Around the switch door of an outdoor substation, something must stand up from the steel frame to turn running rain aside and press into the door's seal. The frame's opening is 680 × 1994 mm with 12 mm corner radii, and all sizes share its centre. The shut door measures 730 × 2044 mm; its inner face stands 15 mm off the frame, and its folded edge is 2 mm thick. On that face is a foam seal 8 mm thick and 16 mm wide, with its middle line 21 mm inside the door's edge. The foam should be squeezed by 3 mm. One is fitted per substation, 40 a year.

The foam's face would lie 15 − 8 = 7 mm off the frame, so a rim 10 mm high squeezes it by 3. I make the rim from 10 × 6 flat bar on edge, bent to a ring. Cutting a ring from plate would waste the whole middle, almost 0.7 × 2 m.

The bar's middle line measures 688 × 2002, right under the middle of the seal. The foam then has 5 mm to spare on either side of the 6 mm edge, and the ring sits 1 mm outside the opening. It clears the door's fold by 16 mm.

The bar bends across its 6 mm thickness, the easy way, to an inside radius of 12. Its ends meet with a 1 mm gap in the middle of the sill, away from water that runs down from above.

The part in CadQuery (millimetres):

```python
"""Switch door rim. The origin is on the opening's centre, 5 mm off the frame's face, at half the bar's height; y points up."""

import cadquery as cq

SWITCH_DOOR = (730, 2044, 3025, 1407)
RIM_IN, RIM_H, RIM_T, RIM_BEND = 21, 10, 6, 12  # its middle from the door's edge
RIM_GAP = 1


def rim(door):
    """The ends meet in the middle of the sill."""
    x, y = (size / 2 - RIM_IN for size in door[:2])
    inside = (
        cq.Workplane("XY")
        .rect(2 * x - RIM_T, 2 * y - RIM_T)
        .extrude(RIM_H / 2, both=True)
        .edges("|Z")
        .fillet(RIM_BEND)
    )
    gap = cq.Workplane("XY").box(RIM_GAP, 2 * RIM_T, 2 * RIM_H).translate((0, -y, 0))
    return (
        cq.Workplane("XY")
        .rect(2 * x + RIM_T, 2 * y + RIM_T)
        .extrude(RIM_H / 2, both=True)
        .edges("|Z")
        .fillet(RIM_BEND + RIM_T)
        .cut(inside)
        .cut(gap)
    )


door = SWITCH_DOOR

result = rim(door)
```
